Please design the longer length of a gantry runway. Datum x = 0 is the first column's axis; the next column is at 4040. Saddles 350 mm long support it at both. A closing plate meets its start at x = -155, and the runway's next length butts on at x = 3940.

On top sit a rail seat, 5 to 55 mm outward of the middle, and a rack seat, 24 to 54 mm inward. Two bridges, each pressing 11 kN through blocks 760 mm apart, may stand 1020 mm apart between the columns. Sag must stay under 2 mm.

Eight cables run inside from the second column and leave outward at x = 2850, mid-height, through a grommet for a 90 mm hole; a lifting bar goes through there too. Cable-duct brackets, each with two M8 screws 100 mm apart, sit on the outer face at x = 760, 1650, 2540 and 3430, 35 mm below mid-height. Indoors; 20 a year.

Cables inside and bending outside both call for a closed hollow section. A standard S235 tube, 150 wide, 300 high and 8 mm thick, has a flat top 118 mm wide between its corner radii, which just holds both seats. With two bridges about midspan it sags 1.6 mm as a simply supported beam, and the stress is 16.6 kN m / 520 cm³ = 32 N/mm². Stiffness sets the size, not strength.

The tube is sawn to 4095 mm, from the closing plate to the joint. That joint lies over the second saddle, which supports both ends.

One 90 mm hole goes through both side walls at x = 2850. It serves the lifting bar and then the cables, and at mid-height it removes metal where bending stress is lowest. Eight M8 threads in the outer wall take the duct brackets; the 8 mm wall gives them enough turns without nuts inside.

The part in CadQuery (millimetres):

```python
"""Long far runway tube."""

import cadquery as cq

LENGTH = 7000
MIDDLE = 4040
PLATE = 20
CAP = 350
RUNWAY_TUBE = (150, 300, 8)
RUNWAY_START = PLATE - CAP / 2
SPLICE = MIDDLE - 100  # two lengths meet over the middle column, as the saw takes 6 m
LIFT_HOLE = 90
RUNWAY_HOLES = (LENGTH / 2 - 650, LENGTH / 2 + 650)
DUCT_TAPS = [(760 + 890 * k + i * 50, -35) for k in range(7) for i in (-1, 1)]  # pairs of M8 along the far runway's outer face, for a duct's brackets


def tube(section, length, start=0):
    """A hollow section along x."""
    width, height, wall = section
    plane = cq.Workplane("YZ", origin=(start, 0, 0))
    outer = plane.rect(width, height).extrude(length).edges("|X").fillet(2 * wall)
    inner = plane.rect(width - 2 * wall, height - 2 * wall).extrude(length).edges("|X").fillet(wall)
    return outer.cut(inner)


def side_wall(section):
    """The face from which holes pass a tube's wall at +y; its points are (x, z)."""
    return cq.Workplane("XZ", origin=(0, section[0] / 2, 0))


def make_long_runway_tube():
    lift_hole = (
        side_wall(RUNWAY_TUBE)
        .center(RUNWAY_HOLES[0], 0)
        .circle(LIFT_HOLE / 2)
        .extrude(RUNWAY_TUBE[0])
    )
    return tube(RUNWAY_TUBE, SPLICE - RUNWAY_START, RUNWAY_START).cut(lift_hole)


duct_taps = (
    side_wall(RUNWAY_TUBE)
    .pushPoints([(x, z) for x, z in DUCT_TAPS if RUNWAY_START < x < SPLICE])
    .circle(8 / 2)
    .extrude(RUNWAY_TUBE[2])
)

result = make_long_runway_tube().cut(duct_taps)
```
